Eighteen a year, three to a machine: the hub on which a telescopic boom lifts.

The boom's foot is a welded box with two upright 10 mm webs, 220 mm apart over their outsides, each with a Ø120 hole on the hinge line. Your part is fixed in these holes. It turns on a Ø80 pin, through two flanged bronze bushes pressed in from the ends. A bush has a Ø90 seat 34 mm long, and a flange Ø116 × 4.5 mm. The post's two cheeks stand 260 mm apart, and the boom needs 0.5 mm of play on each side.

The lift cylinder can press the hinge with 320 kN, shared by both sides, while the boom swings slowly through 80°. Grease comes from the pin and must get to both bushes. Welding will pull the boom slightly, and we can't put a finished boom on a boring machine.

The cheeks set the length: 260 − 2 × 0.5 − 2 × 4.5 for the flanges leaves 250 mm. The outside is 119.6 mm, which slips into the webs' Ø120 holes with 0.4 mm for welding. The tube stands 15 mm out of each web, enough for a fillet all round.

It is turned from S355 hollow bar with one straight bore, so both bush seats are cut in a single pass and lie on one axis. The program draws this bore finished, at Ø90; the lathe must leave it at Ø89.5, or the reamer has nothing to cut. After welding, an adjustable reamer goes right through in light cuts and trues the seats to Ø90, which needs no boring machine. Between the bushes the same bore holds grease and feeds both.

The bushes sit at the ends, so each lies directly inside a web and the load passes straight out. Per side that is 160,000 / (120 × 10) = 133 MPa of bearing pressure on the web. The wall is 14.8 mm. The outer edges have 1 mm chamfers, which lead the boss into the webs.

CAD program (build123d, mm):

```python
"""Foot boss."""

import math
from collections import namedtuple
from build123d import *

Bush = namedtuple("Bush", "d seat flange length")
Boss = namedtuple("Boss", "d bush length")
WELD_GAP = 0.4
LEAD_IN = 1
FOOT_BUSH = Bush(80, 90, 116, 34)
FOOT_BOSS = Boss(120, FOOT_BUSH, 250)


def outline(rounds):
    """A face whose edge runs counter-clockwise round corners (x, y) and circles (x, y, r); a negative r is a hollow."""
    rounds = [(Vector(c[0], c[1]), c[2] if len(c) > 2 else 0) for c in rounds]
    runs = []
    for (a, ra), (b, rb) in zip(rounds, rounds[1:] + rounds[:1]):
        way = (b - a).normalized().rotate(Axis.Z, math.degrees(math.asin((ra - rb) / (b - a).length)))
        out = Vector(way.Y, -way.X)
        runs.append((a + out * ra, b + out * rb, way))
    with BuildSketch() as sketch:
        with BuildLine():
            for (start, end, way), (following, _, _) in zip(runs, runs[1:] + runs[:1]):
                Line(start, end)
                if (following - end).length > 1e-6:
                    TangentArc(end, following, tangent=way)
        make_face()
    return sketch.sketch


def half_section(points):
    """Half of a turned piece's section, from (diameter, z) points."""
    return Plane.XZ * outline([(d / 2, z) for d, z in points])


def tube_profile(d, bore, z0, z1, edge=LEAD_IN):
    return [(bore, z0), (d - 2 * edge, z0), (d, z0 + edge), (d, z1 - edge), (d - 2 * edge, z1), (bore, z1)]


boss = FOOT_BOSS

with BuildPart() as part:
    revolve(half_section(tube_profile(boss.d - WELD_GAP, boss.bush.seat, -boss.length / 2, boss.length / 2)), Axis.Z)

result = part.part
```
